A steel lever swings through 28 degrees on a fixed, hardened 5 mm pin (4.92 mm before plating), once for every pallet stopped, for 2 million stops without new grease. It needs a bearing.

Taking the lever's mid-plane as datum, two ears stand from 3.25 to 6.4 mm on either side, each with a 6.5 mm bore. The slot round the lever is 13 mm wide; its walls keep the lever in place sideways, and the bearing must not rub on them. Between the ears lies a torsion spring, 7.3 mm inside. Lever and spring go into the slot together before the pin is pushed through, so the spring must not fall out by then. The load on the pivot is up to 236 N. Dust and oil mist get in. Make 3,000 a year.

Two short bushes would carry the lever, but the spring would drop out before the pin is in. One long bush through both ears holds it captive and lines up both bearings.

It is 12.6 mm long, 0.1 mm short of the lever's sides at each end, so it never touches the slot. The outside is 6.53 mm, a light press in the 6.5 mm bores, and passes inside the 7.3 mm coil with nearly 0.4 mm to spare. Slim 0.5 mm long tapers at both ends start it in the first ear and again in the second.

Only the lengths in the ears count for load, less the 0.3 mm chamfers at the bore's mouths: 236 N over 5 x 5.5 mm is 8.6 MPa, modest for greased phosphor bronze on a hardened pin. It is turned, with the 5 mm bore reamed in the same chucking, and flash tinned.

The part in CadQuery (millimetres):

```python
"""Pivot bush."""

import cadquery as cq

LEAD_IN, EDGE = 0.5, 0.3
PIVOT_D = 5
PIVOT_BUSH_D, PIVOT_BUSH_L, PIVOT_BUSH_GRIP = 6.5, 12.6, 0.03  # runs through both of the lever's ears and holds the spring captive

BUSH_LEAD_IN = [(PIVOT_BUSH_D / 2 - 0.2, PIVOT_BUSH_L / 2), ((PIVOT_BUSH_D + PIVOT_BUSH_GRIP) / 2, PIVOT_BUSH_L / 2 - LEAD_IN)]

bush = (
    cq.Workplane("XZ")
    .polyline([
        (PIVOT_D / 2, 0),
        (PIVOT_D / 2, PIVOT_BUSH_L / 2 - EDGE),
        (PIVOT_D / 2 + EDGE, PIVOT_BUSH_L / 2),
        *BUSH_LEAD_IN,
        (BUSH_LEAD_IN[1][0], 0),
    ])
    .close()
    .revolve(360, (0, 0, 0), (0, 1, 0))
    .mirror("XY", union=True)
)

result = bush
```
